A compound gear for a small servo, running free on a fixed steel pin of 1.5 mm. Zero height is the thrust pad it rests on; another gear's collar closes the space above at 3.5 mm.

It is driven by a brass pinion 8.25 mm away: 10 teeth, module 0.3, 20°, shift +0.35, teeth from −1.1 to 1.4 mm. In the same direction, 9 mm away, it drives a wheel of 49 teeth, module 0.3, 20°, shift −0.35, between 1.6 and 3.2 mm. That wheel overhangs this gear. Ratios are 4.5 and 49:11. A fixed wall stands 7.2 mm from the pin's axis.

Up to 0.010 N m passes through in a jam, and it turns at up to 4,000 rpm, greased, at up to 60 °C. It has to run true, since the teeth are tiny. 200,000 a year.

Two rows of teeth on one short body call for a single moulding, in acetal for its low friction on steel. Both rows and the bore's core pin lie in the same mould half, so a mismatch between the halves can't make them run out.

The wheel has 45 teeth, is 13.9 mm over the tips and just 1 mm thick, which keeps it about 0.5 mm under the overhanging wheel. The force on it is only 10 / 6.75 = 1.5 N.

The 11-tooth pinion above runs to the full height of 3.3 mm and covers the driven wheel's whole face. With all the force on one tip, its root sees 6 × 4.9 × 0.59 / (1.6 × 0.51²) = 42 MPa, below acetal's yield of about 45 MPa at 60 °C, though not by much.

The bore is 1.53 mm, a free greased fit. The height leaves 0.2 mm of total space between pad and collar.

CAD program (CadQuery, mm):

```python
"""First gear."""

import cadquery as cq
from math import acos, cos, pi, radians, sin, tan

MODULE = 0.3
PINION = 11
WHEEL = 45
SHIFT = 0.35
PRESSURE = 20
ADDENDUM = 1
BACKLASH = 0.06
PINION_CLEARANCE = 0.35
WHEEL_CLEARANCE = 0.25
PINION_THINNING = 0.03  # each pinion's part of the backlash; the wheel, whose tips are broader, takes the rest
GEAR_1_FACE = 1
GEAR_1_H = 3.3
GEAR_BORE = 1.53
PIN_LEAD_IN = 0.15


def polar(r, angle):
    return r * cos(angle), r * sin(angle)


def gear_outline(z, teeth, shift, thinning, clearance):
    """Involute teeth with round roots, thinned for backlash; the first tooth is on +x."""
    pressure, pitch = radians(PRESSURE), 2 * pi / teeth
    pitch_r = MODULE * teeth / 2
    base_r = pitch_r * cos(pressure)
    tip_r = pitch_r + MODULE * (ADDENDUM + shift)
    root_r = pitch_r - MODULE * (ADDENDUM + clearance - shift)
    foot_r = max(base_r, root_r + MODULE / 4)
    base_half = (pi / 2 + 2 * shift * tan(pressure) - thinning / MODULE) / teeth + tan(pressure) - pressure
    radii = [foot_r + (tip_r - foot_r) * share for share in (0, 0.15, 0.4, 0.7, 1)]
    flank = [(r, base_half - tan(acos(base_r / r)) + acos(base_r / r)) for r in radii]
    outline = cq.Workplane("XY", origin=(0, 0, z)).moveTo(*polar(foot_r, -flank[0][1]))
    for k in range(teeth):
        middle = k * pitch
        rising = [polar(r, middle - half) for r, half in flank]
        falling = [polar(r, middle + half) for r, half in flank[::-1]]
        outline = (
            outline.spline(rising[1:], includeCurrent=True)
            .threePointArc(polar(tip_r, middle), falling[0])
            .spline(falling[1:], includeCurrent=True)
            .threePointArc(polar(root_r, middle + pitch / 2), polar(foot_r, middle + pitch - flank[0][1]))
        )
    return outline.close()


def seat(d, depth, size):
    """A plain bore with a lead-in at its mouth."""
    return (
        cq.Workplane("XZ")
        .polyline([(0, 0), (d / 2 + size, 0), (d / 2, size), (d / 2, depth), (0, depth)])
        .close()
        .revolve(360, (0, 0, 0), (0, 1, 0))
    )


wheel = gear_outline(0, WHEEL, -SHIFT, BACKLASH - PINION_THINNING, WHEEL_CLEARANCE).extrude(GEAR_1_FACE)
pinion = gear_outline(GEAR_1_FACE, PINION, SHIFT, PINION_THINNING, PINION_CLEARANCE).extrude(GEAR_1_H - GEAR_1_FACE)

result = wheel.union(pinion).cut(seat(GEAR_BORE, GEAR_1_H, PIN_LEAD_IN))
```
